An outdoor patrol robot needs the bottom and both end walls of its body box, 200 a year, to fit between two side plates whose inner faces are 354 mm apart. From the robot's middle and the ground, covers seal on the end faces at x ±358 (front 360 wide, z 194 to 386; rear 256 × 172 about z 295), a lid seals on the rim at z 395, the motors hang down to z 135, and the rear wall also takes four 22 mm fittings and a main switch with a 28 mm neck. A battery 200 wide, from z 228 to 358, slides out at the rear, a computer is reached from the front, and bumper arms 25 wide lie under the bottom at z 120, with M6 screws at x ±262 and ±284, y ±155, then rise at 45 degrees from x ±326, bringing in 580 N at z 180. With x forward and y to the left, a brake chopper that gives its heat to the bottom is held by M4 screws at x ±65, y -70, and the lead of each bumper's safety edge comes in through a grommet for an 8 mm hole at z 177, at y -90 in front and y 90 behind.

One strip of 3 mm 5052, laser cut and bent four times, makes the bottom, two sloping aprons and both end walls. Only the seams to the side plates are then left to weld, and 5052 both welds and bends well.

The aprons rise 70 mm over 53 mm. Square corners at x 358 would stand in the way of the rising bumper arms. The last bend ends just below z 194, so the covers lie on flat metal.

The rear opening is 220 × 136 mm and leaves the battery 10 mm on each side, 1 mm below and 5 mm above. The front one is 280 × 136 mm, for hands at the computer.

A 3 mm sheet holds fewer than four turns of an M5 thread, so the holes for cover and bumper screws are sized for pressed-in nuts. An 8 mm hole in the bottom takes a drain.

CAD program (CadQuery, mm):

```python
"""Chassis floor."""

import cadquery as cq

SHEET, BEND_R = 3, 4
TUB_X, TUB_Y, TUB_BOTTOM, TUB_TOP = 358, 180, 120, 395
APRON_X, APRON_Z = 305, 190
TUB_IN = TUB_Y - SHEET
PANEL_SCREWS, MIDDLE_SCREWS = ([(side * y, z) for side in (-1, 1) for z in (211, 380)] for y in (133, 34))  # the middle four keep the front cover flat on its gasket
FRONT_HATCH = (280, 136)
REAR_HATCH = (220, 136)
HATCH_Z = 295
HATCH_SCREW_LAP = 10
REAR_SCREWS = [(i * (REAR_HATCH[0] / 2 + HATCH_SCREW_LAP), HATCH_Z + k * (REAR_HATCH[1] / 2 + HATCH_SCREW_LAP)) for i in (-1, 0, 1) for k in (-1, 0, 1) if i or k]
SONAR_Z = 248
PANEL_HOLE = 22.3
FITTING_Y = 153
FITTING_PITCH = 41
REAR_SONARS = [(-FITTING_Y, SONAR_Z), (FITTING_Y, SONAR_Z)]
SOCKET_AT, KEY_AT = [(side * FITTING_Y, SONAR_Z + row * FITTING_PITCH) for side, row in ((1, 1), (-1, 2))]
SWITCH_AT = (147, 338)
SWITCH_NECK = 28
SWITCH_PITCH = 40
ARM_Y = 155
ARM_SCREW_XS = (262, 284)
DRAIN_AT = (-270, 0)
CHOPPER_AT = (0, -70)
CHOPPER_PITCH = 130
EDGE_LEAD_Y = -90
GROMMET_Z = 177
GROMMET_D = 8
CLEAR = {2: 2.4, 3: 3.4, 4: 4.5, 5: 5.5, 6: 6.6, 8: 9}
CLINCH = {4: (5.4, 7.9, 2), 5: (6.4, 8.7, 2), 6: (8.7, 11, 4)}  # shank, body and height


def hatch(width, height, radius, depth):
    return (
        cq.Workplane("YZ", origin=(0, 0, HATCH_Z))
        .rect(width, height)
        .extrude(depth)
        .edges("|X")
        .fillet(radius)
    )


def holes(plane, points, d, depth):
    return cq.Workplane(plane).pushPoints(points).circle(d / 2).extrude(-depth)


def tub_profile(top):
    return [(-TUB_X, top), (-TUB_X, APRON_Z), (-APRON_X, TUB_BOTTOM), (APRON_X, TUB_BOTTOM), (TUB_X, APRON_Z), (TUB_X, top)]


APRON = cq.Vector(TUB_X - APRON_X, 0, APRON_Z - TUB_BOTTOM)
GROMMET_X = APRON_X + APRON.x * (GROMMET_Z - TUB_BOTTOM) / APRON.z
GROMMETS = [cq.Plane((end * GROMMET_X, end * EDGE_LEAD_Y, GROMMET_Z), (0, end, 0), (end * APRON.z, 0, -APRON.x)) for end in (1, -1)]
ARM_SCREWS = [(end * x, y) for end in (1, -1) for y in (-ARM_Y, ARM_Y) for x in ARM_SCREW_XS]
CHOPPER_SCREWS = [(CHOPPER_AT[0] + x, CHOPPER_AT[1]) for x in (-CHOPPER_PITCH / 2, CHOPPER_PITCH / 2)]
FRONT_WALL = cq.Plane((TUB_X, 0, 0), (0, 1, 0), (1, 0, 0))
REAR_WALL, FITTINGS = cq.Plane((-TUB_X, 0, 0), (0, -1, 0), (-1, 0, 0)), [SOCKET_AT, KEY_AT]
FLOOR_TOP = cq.Plane((0, 0, TUB_BOTTOM + SHEET), (1, 0, 0), (0, 0, 1))
SWITCH_SCREWS = [(SWITCH_AT[0], SWITCH_AT[1] + s * SWITCH_PITCH / 2) for s in (-1, 1)]

inside = (
    cq.Workplane("XZ", origin=(0, TUB_IN, 0))
    .polyline(tub_profile(TUB_TOP + 2 * SHEET))
    .close()
    .offset2D(-SHEET)
    .extrude(2 * TUB_IN)
    .edges("|Y and (not >Z)")
    .fillet(BEND_R)
)

floor = (
    cq.Workplane("XZ", origin=(0, TUB_IN, 0))
    .polyline(tub_profile(TUB_TOP))
    .close()
    .extrude(2 * TUB_IN)
    .edges("|Y and (not >Z)")
    .fillet(BEND_R + SHEET)
    .cut(inside)
    .cut(hatch(*FRONT_HATCH, 10, TUB_X))
    .cut(hatch(*REAR_HATCH, 4, -TUB_X))
    .cut(holes(FRONT_WALL, PANEL_SCREWS + MIDDLE_SCREWS, CLINCH[5][0], SHEET))
    .cut(holes(REAR_WALL, REAR_SCREWS, CLINCH[5][0], SHEET))
    .cut(holes(REAR_WALL, FITTINGS + REAR_SONARS, PANEL_HOLE, SHEET))  # 22 mm fittings, IEC 60947-5-1
    .cut(holes(REAR_WALL, [SWITCH_AT], SWITCH_NECK + 0.4, SHEET))
    .cut(holes(REAR_WALL, SWITCH_SCREWS, CLEAR[4], SHEET))
    .cut(holes(FLOOR_TOP, CHOPPER_SCREWS, CLEAR[4], SHEET))
    .cut(holes(FLOOR_TOP, ARM_SCREWS, CLINCH[6][0], SHEET))
    .cut(holes(FLOOR_TOP, [DRAIN_AT], GROMMET_D, SHEET))
)
for grommet in GROMMETS:
    floor = floor.cut(holes(grommet, [(0, 0)], GROMMET_D, SHEET))

result = floor
```
